Near the end of a survey drone's thin plastic tail cone, something must hold the cone's shape and keep two carbon longerons in place. Measure from the centre plane and the height of the longerons' centres.

- Longerons: 8 mm diameter, 24 mm to each side, running straight through, bonded.
- Cone, inside the skin: 83 mm wide at its widest, 25 mm up; it reaches 64 mm up and 28 mm down, with rounded corners.
- Three motor leads of 3.2 mm pass 16 mm to one side, 25 mm up. Servo leads pass within 8 mm of the centre, 34 mm up.
- Cooling air for the tail motor must flow through.
- A landing puts 220 N upward into the tail just behind.
- 60 a year.

The job is to hold an outline and two holes in one plane, so a flat plate does it. I cut it from 4 mm plywood on the laser: light, stiff across the cone and easy to bond to both skin and carbon.

The outline follows the skin's inside less 0.15 mm for glue, and takes the smaller of the sections at its two faces, because the cone tapers. The longeron holes are 8.2 mm, also for glue.

One window, 54 × 44 mm with 8 mm corners, passes all the leads and most of the air. It starts 10 mm above the longerons' centres, which with its rounded corners leaves about 6.6 mm of wood over each hole. There is also a 20 mm hole on the centre line below.

The part in CadQuery (millimetres):

```python
"""Tail frame, drawn in the drone's own axes: y runs aft from the front face at 860, z up, and the longerons' centres lie at z = -112."""

import math
import cadquery as cq

BOND = 0.15  # glue line
SEAM = 0.09  # glue line round each longeron
PLY = 4
POD_WALL = 1.5
POD_ROOM = POD_WALL + BOND
ROOF = 1.5  # draft of top and belly toward the centre seam
POD = [(-447, 5, -106, -109, -112, 2.0, 2.0, 0),
       (-445, 16, -100, -108, -119, 2.0, 2.0, 0),
       (-440, 28, -94, -106, -128, 2.0, 2.0, 1),
       (-430, 43, -84, -103, -140, 1.9, 2.0, 2),
       (-410, 61, -68, -96, -155, 1.9, 2.1, 4),
       (-380, 77, -48, -85, -167, 1.8, 2.6, 7),
       (-335, 91, -26, -70, -173, 1.8, 3.3, 10),
       (-275, 101, -5, -55, -176, 1.8, 4.0, 12),
       (-200, 109, 12, -40, -176, 1.8, 4.4, 13),
       (-120, 113, 24, -27, -176, 1.9, 4.6, 14),
       (-40, 115, 33, -15, -176, 2.2, 4.6, 14),
       (40, 115, 38, -8, -176, 3.2, 4.6, 14),
       (130, 115, 36, -8, -175, 3.8, 4.6, 14),
       (230, 113, 24, -20, -173, 3.8, 4.4, 14),
       (320, 102, 7, -38, -169, 3.4, 4.0, 12),
       (400, 82, -10, -54, -164, 3.0, 3.6, 9),
       (520, 59, -30, -72, -157, 2.7, 3.0, 5),
       (660, 48, -44, -85, -150, 2.6, 2.7, 2),
       (820, 44, -47, -88, -144, 2.7, 2.5, 1),
       (930, 42, -45, -86, -137, 2.8, 2.4, 0),
       (1000, 38, -46, -84, -127, 2.5, 2.2, 0),
       (1044, 35, -48, -83, -118, 2.1, 2.1, 0)]
FRAME_YS = {"Nose": -352, "Battery": -206, "Main": 12, "Rear": 312, "Cone": 560, "Tail": 860}
LONGERON_X, LONGERON_Z, LONGERON_D = 24, -112, 8


def quadrant(y, half, chine, edge, fullness, lean, roof):
    """A quarter of a section, from the centre plane to the chine."""
    high, way = abs(edge - chine), math.copysign(1, edge - chine)
    fall = min(half * math.tan(math.radians(roof)), high / 3)
    turns = [k * math.pi / 400 for k in range(201)]
    shares = [(max(math.sin(t), 0) ** (2 / fullness), max(math.cos(t), 0) ** (2 / fullness) * (k < 200)) for k, t in enumerate(turns)]
    fine = [cq.Vector((half - lean * up) * out, y, chine + way * (high - fall * out) * up) for out, up in shares]
    run = [0]
    for a, b in zip(fine, fine[1:]):
        run.append(run[-1] + (b - a).Length)
    points = [fine[0]]
    for k in range(1, 7):
        s = run[-1] * k / 7
        i = sum(r <= s for r in run) - 1
        points.append(fine[i] + (fine[i + 1] - fine[i]) * ((s - run[i]) / (run[i + 1] - run[i])))
    points.append(fine[-1])
    ways = [cq.Vector(half - lean, 0, -way * fall), cq.Vector(lean, 0, -way * (high - fall))]
    return cq.Edge.makeSpline(points, [w.normalized() * (run[-1] / 7) for w in ways], parameters=list(range(8)), scale=False)


def even(rows, count):
    """Rows at even steps, on curves that pass through the given ones without overshoot."""
    steps = [math.hypot(b[0] - a[0], 4 * max(abs(b[i] - a[i]) for i in (1, 2, 4))) for a, b in zip(rows, rows[1:])]
    rates = [[(v - u) / h for u, v in zip(a, b)] for a, b, h in zip(rows, rows[1:], steps)]
    slopes = [rates[0], *([2 * p * q / (p + q) if p * q > 0 else 0 for p, q in zip(a, b)] for a, b in zip(rates, rates[1:])), rates[-1]]
    out = []
    for i in range(count):
        s, k = i * sum(steps) / (count - 1), 0
        while k < len(steps) - 1 and s > steps[k]:
            s, k = s - steps[k], k + 1
        t, h = s / steps[k], steps[k]
        out.append([(1 + 2 * t) * (1 - t) ** 2 * a + t * (1 - t) ** 2 * h * p + t * t * (3 - 2 * t) * b + t * t * (t - 1) * h * q
                    for a, b, p, q in zip(rows[k], rows[k + 1], slopes[k], slopes[k + 1])])
    return out


def row_at(rows, x):
    """The row at x, on straight lines between the given ones and past their ends."""
    a, b = next(((a, b) for a, b in zip(rows, rows[1:]) if x <= b[0]), rows[-2:])
    return [u + (v - u) * (x - a[0]) / (b[0] - a[0]) for u, v in zip(a, b)]


def fuller(fullness, half, high, wall):
    """The fullness that keeps a wall even round the corner of a quarter section."""
    if min(half, high) < 8:
        return fullness
    share = 2 ** (-1 / fullness)
    return -1 / math.log2(share + wall * (share * (half + high) - math.hypot(half, high)) / (2 * half * high))


def inset(rows, wall, count):
    """The rows of the room that lies one wall inside the given rows, open at the aft end."""
    fine, curves = even(rows, 10 * count), {}
    for i, way in ((1, 1), (2, 1), (4, -1)):
        normals = [cq.Vector(-way * (b[i] - a[i]), way * (b[0] - a[0]), 0).normalized()
                   for a, b in zip([fine[0], *fine], [*fine[1:], fine[-1]])]
        curves[i] = [(r[0] - wall * n.x, r[i] - wall * n.y) for r, n in zip(fine, normals)]
    first, last = rows[0][0] + wall, rows[-1][0] + 1
    ys = [first + (r[0] - rows[0][0]) * (last - first) / (rows[-1][0] - rows[0][0]) for r in even(rows, count)]
    return [[row_at(curves[i], y)[1] if i in curves else v for i, v in enumerate(row_at(fine, y))] for y in ys]


def hull(rows, wall, count, roof):
    """The room one wall inside a smooth body along y through rows."""
    wires = []
    for y, half, top, chine, bottom, above, below, lean in inset(rows, wall, count):
        if min(half, top - chine, chine - bottom) > 0.8:
            above, below = fuller(above, half, top - chine, wall), fuller(below, half - lean, chine - bottom, wall)
            left = [quadrant(y, half, chine, top, above, 0, roof), quadrant(y, half, chine, bottom, below, lean, roof)]
            wires.append(cq.Wire.assembleEdges([*left, *(e.mirror("YZ") for e in left[::-1])]))
    return cq.Solid.makeLoft(wires)


def slice_of(solid, y):
    """A body's section across y."""
    return cq.Face.makePlane(3000, 3000, (0, y, 0), (0, 1, 0)).intersect(solid).Faces()[0]


def frame_blank(name):
    """The outline that both faces of a frame fit, at its front face."""
    y, room = FRAME_YS[name], hull(POD, POD_ROOM, 48, ROOF)
    outlines = [slice_of(room, y + step).translate(cq.Vector(0, -step, 0)) for step in (0, PLY)]
    return min(outlines, key=lambda face: face.Area())


LONGERON_HOLES = [(side * LONGERON_X, LONGERON_Z, LONGERON_D) for side in (-1, 1)]
name = "Tail"
windows = [(27, -102, -58)]
holes = [*LONGERON_HOLES, (0, -122, 20)]

# A frame with windows (half width, low, high) and holes (x, z, d)
front = (0, FRAME_YS[name], 0)
plate = cq.Workplane(obj=cq.Solid.extrudeLinear(frame_blank(name), cq.Vector(0, PLY, 0)))
for half, low, high in windows:
    window = (
        cq.Workplane("XZ", origin=front)
        .center(0, (low + high) / 2)
        .rect(2 * half, high - low)
        .extrude(-PLY)
        .edges("|Y")
        .fillet(8)
    )
    plate = plate.cut(window)
for x, z, d in holes:
    plate = plate.cut(cq.Workplane("XZ", origin=front).moveTo(x, z).circle(d / 2 + SEAM).extrude(-PLY))

result = plate
```
